When power fails, a spring pushes a 4 mm hardened pin into the path of this part and stops a robot joint. The pin stands parallel to the motor shaft, 39 mm from its axis.

The part sits loose on a 44 mm shaft seat, squeezed between two friction washers of 58 mm outside, and normally turns with the shaft. Once the pin has caught it, the shaft slips on inside it against 7.4 N m until the arm is at rest. Through the gear, the shaft makes at least 101 turns for one of the joint, and the joint should be caught within 1° of its own movement. Around the part there is a 100 mm bore. The pin may strike at up to 2,500 rpm, though only after a fault. It runs dry. We use three an arm, 1,500 a year.

The pin needs something to strike and wide gaps to drop into. Six lugs give both: they are 6.4 mm wide, so 34 mm stays open between them at the pin's radius. The shaft turns 60° at most before a lug arrives, which is at most 60 / 101 = 0.6° at the joint.

The lugs reach to 43 mm radius, past the pin. The hub ends at 34 mm, 3 mm short of the pin's side and outside the friction washers, so these bear on a full ring. At 7.4 N m the pin pushes with 7.4 / 0.039 = 190 N. On a lever of 5 mm that bends a lug with 190 x 5 / 17 mm³ = 56 MPa. The blow at speed is far harder, so the part is C45, hardened to 45 HRC.

It is flat, 2.5 mm thick, and laser cut, then tumbled to take the burr off the friction faces, and blackened. The bore has 0.15 mm of play all round, so the shaft can slip inside it.

The part in CadQuery (millimetres):

```python
"""Arm brake star."""

import cadquery as cq

brake_seat_r = 22
star_r = 43  # pin brake
star_t = 2.5
pin_at = 39
pin_d = 4
STAR_LUGS = 6

star = cq.Workplane("XY").circle(pin_at - pin_d / 2 - 3).extrude(star_t)
lug = (
    cq.Workplane("XY")
    .center(star_r / 2, 0)
    .rect(star_r, 1.6 * pin_d)
    .extrude(star_t)
)
for i in range(STAR_LUGS):
    star = star.union(lug.rotate((0, 0, 0), (0, 0, 1), i * 360 / STAR_LUGS))

star = star.edges("|Z").fillet(1)
bore = cq.Workplane("XY").circle(brake_seat_r + 0.15).extrude(star_t)

result = star.cut(bore)
```
